- Carries a wind turbine's blade hub and its generator rotor. Datum: rotor mid-length, forwards positive.
- Rotor: two cores with 20 mm bores, from -24 to 24 mm, pushed on from behind; 6 x 6 x 50 mm key.
- Bearings: 17 mm bore from 30.85 to 42.85 mm; 15 mm bore from -34.5 to -45.5 mm.
- Blade hub: 17 mm bore, 4 to 8 mm thick, back face at 49.85 mm. A loose spacer fills the space to the front bearing; a 3 mm washer and a 16 mm high M16 x 1.5 nut follow.
- The nut is tightened to 60 N m beyond its running torque while an 8 mm hex key holds the front end.
- Loads: 25 N m when braking, 300 N thrust rearwards, 60 N blade weight.
- The front end stands in the rain.
- 10,000 a year.

The nut, more than the wind, loads this shaft: 60 N m gives about 19 kN. In the M16 x 1.5 thread that is 19,000 / 167 mm² = 114 MPa. The hex socket's pilot hole ends at 64.5 mm, ahead of the nut's face for every permitted hub, so the fully loaded section is solid.

Stainless 420 bar, bought quenched and tempered, resists rain and needs no hardening after turning. A 23 mm collar from 24 to 30.85 mm stops the rotor cores on one side and the front bearing on the other. The steps fall from there towards both ends, so everything slides on in order. Behind the 20.03 mm rotor seat lies a 19.97 mm lead, where the cores slide freely and find the key before the press fit grips.

Reliefs 2 mm wide at the shoulders let the grinding wheel run out. The threaded nose is 24 mm long, enough for an 8 mm hub, washer and whole nut.

The model, in FreeCAD:

```python
"""Shaft."""

import math

import FreeCAD as App
import Part
from FreeCAD import Vector

BODY_L = 75
FACE_Z = BODY_L / 2
BOSS_H = 11
BOSS_Z = FACE_Z + BOSS_H
END_WALL = 3
FLOOR_Z = FACE_Z - END_WALL
FRONT_BORE = 17
FRONT_W = 12
GROOVE_W = 1.85
GROOVE_MARGIN = 3.8
CLIP_Z = BOSS_Z - GROOVE_MARGIN - GROOVE_W
FRONT_Z = CLIP_Z - FRONT_W
REAR_BORE = 15
REAR_W = 11
REAR_Z = FLOOR_Z
BEARING_GRIP, PRESS, SLIDE, LEAD_IN = 0.01, 0.03, 0.03, 0.4  # journals m5
STACK = 48
CORE_Z = STACK / 2
ROTOR_BORE = 20
KEY_W = 6
KEY_L = 50
KEY_Z = -6
KEY_DEPTH = 3.5
KEYWAY_W = KEY_W - PRESS
KEY_X = ROTOR_BORE / 2 - KEY_DEPTH
TIP_Z = 77.5
NOSE_D = 16
NOSE_L = 24
NOSE_CHAMFER = 1
SOCKET_AF, SOCKET_MOUTH = 8.1, 10  # ISO 4762: 8.025 to 8.175
SOCKET_DEPTH, PILOT_D, PILOT_DEPTH, CENTRE_DEPTH = 10, 8.2, 13, 3
COLLAR_D, RELIEF_W, RELIEF_DEPTH = 23, 2, 0.25
NOSE_Z, END_Z = TIP_Z - NOSE_L, -REAR_Z - REAR_W
REAR_JOURNAL = (REAR_BORE + BEARING_GRIP, END_Z, -REAR_Z - RELIEF_W)  # diameter, from, to
ROTOR_LEAD = (ROTOR_BORE - SLIDE, -REAR_Z, -CORE_Z)
ROTOR_SEAT = (ROTOR_BORE + PRESS, -CORE_Z, CORE_Z - RELIEF_W)
FRONT_JOURNAL = (FRONT_BORE + BEARING_GRIP, FRONT_Z + RELIEF_W, CLIP_Z)
HUB_SEAT = (FRONT_BORE - SLIDE, CLIP_Z, NOSE_Z)
RELIEFS = [(d - 2 * RELIEF_DEPTH, z, z + RELIEF_W) for d, z in ((REAR_BORE, REAR_JOURNAL[2]), (ROTOR_BORE, ROTOR_SEAT[2]), (FRONT_BORE, FRONT_Z))]
SHAFT_STEPS = [REAR_JOURNAL, ROTOR_LEAD, ROTOR_SEAT, (COLLAR_D, CORE_Z, FRONT_Z), FRONT_JOURNAL, HUB_SEAT, (NOSE_D, NOSE_Z, TIP_Z), *RELIEFS]


def round_bar(d, z0, z1):
    """Diameter d from z0 up to z1."""
    return Part.makeCylinder(d / 2, z1 - z0, Vector(0, 0, z0))


def rims(part, d, z):
    """The round edges of diameter d at the height z."""
    return [
        e for e in part.Edges
        if isinstance(e.Curve, Part.Circle)
        and abs(2 * e.Curve.Radius - d) < 0.2
        and abs(e.Curve.Center.z - z) < 0.01
    ]


bars = [round_bar(d, z0, z1) for d, z0, z1 in SHAFT_STEPS]
shaft = bars[0].multiFuse(bars[1:]).removeSplitter()
shaft = shaft.makeChamfer(NOSE_CHAMFER, rims(shaft, NOSE_D, TIP_Z))
shaft = shaft.makeChamfer((FRONT_BORE - NOSE_D) / 2 - SLIDE, rims(shaft, FRONT_BORE, NOSE_Z))
for d, z in (REAR_BORE, END_Z), (ROTOR_BORE, -REAR_Z), (COLLAR_D, CORE_Z), (COLLAR_D, FRONT_Z):
    shaft = shaft.makeChamfer(LEAD_IN, rims(shaft, d, z))

shaft = shaft.cut(round_bar(PILOT_D, TIP_Z - PILOT_DEPTH, TIP_Z))
shaft = shaft.makeChamfer((SOCKET_MOUTH - PILOT_D) / 2, rims(shaft, PILOT_D, TIP_Z))

corner_r = SOCKET_AF / 2 / math.cos(math.radians(30))
corners = [
    Vector(corner_r * math.cos(math.radians(60 * i)), corner_r * math.sin(math.radians(60 * i)), TIP_Z)
    for i in range(6)
]
socket = Part.Face(Part.makePolygon(corners + corners[:1])).extrude(Vector(0, 0, -SOCKET_DEPTH))
shaft = shaft.cut(socket)

centre = Part.makeCone(CENTRE_DEPTH * math.tan(math.radians(30)), 0, CENTRE_DEPTH, Vector(0, 0, END_Z))
shaft = shaft.cut(centre)

key_r = KEYWAY_W / 2
key_z0 = KEY_Z - KEY_L / 2
key_z1 = KEY_Z + KEY_L / 2
p1 = Vector(KEY_X, -key_r, key_z0 + key_r)
p2 = Vector(KEY_X, -key_r, key_z1 - key_r)
p3 = Vector(KEY_X, key_r, key_z1 - key_r)
p4 = Vector(KEY_X, key_r, key_z0 + key_r)
slot = Part.Wire([
    Part.LineSegment(p1, p2).toShape(),
    Part.Arc(p2, Vector(KEY_X, 0, key_z1), p3).toShape(),
    Part.LineSegment(p3, p4).toShape(),
    Part.Arc(p4, Vector(KEY_X, 0, key_z0), p1).toShape(),
])
shaft = shaft.cut(Part.Face(slot).extrude(Vector(KEY_W, 0, 0)))

result = shaft
Part.show(result)
```
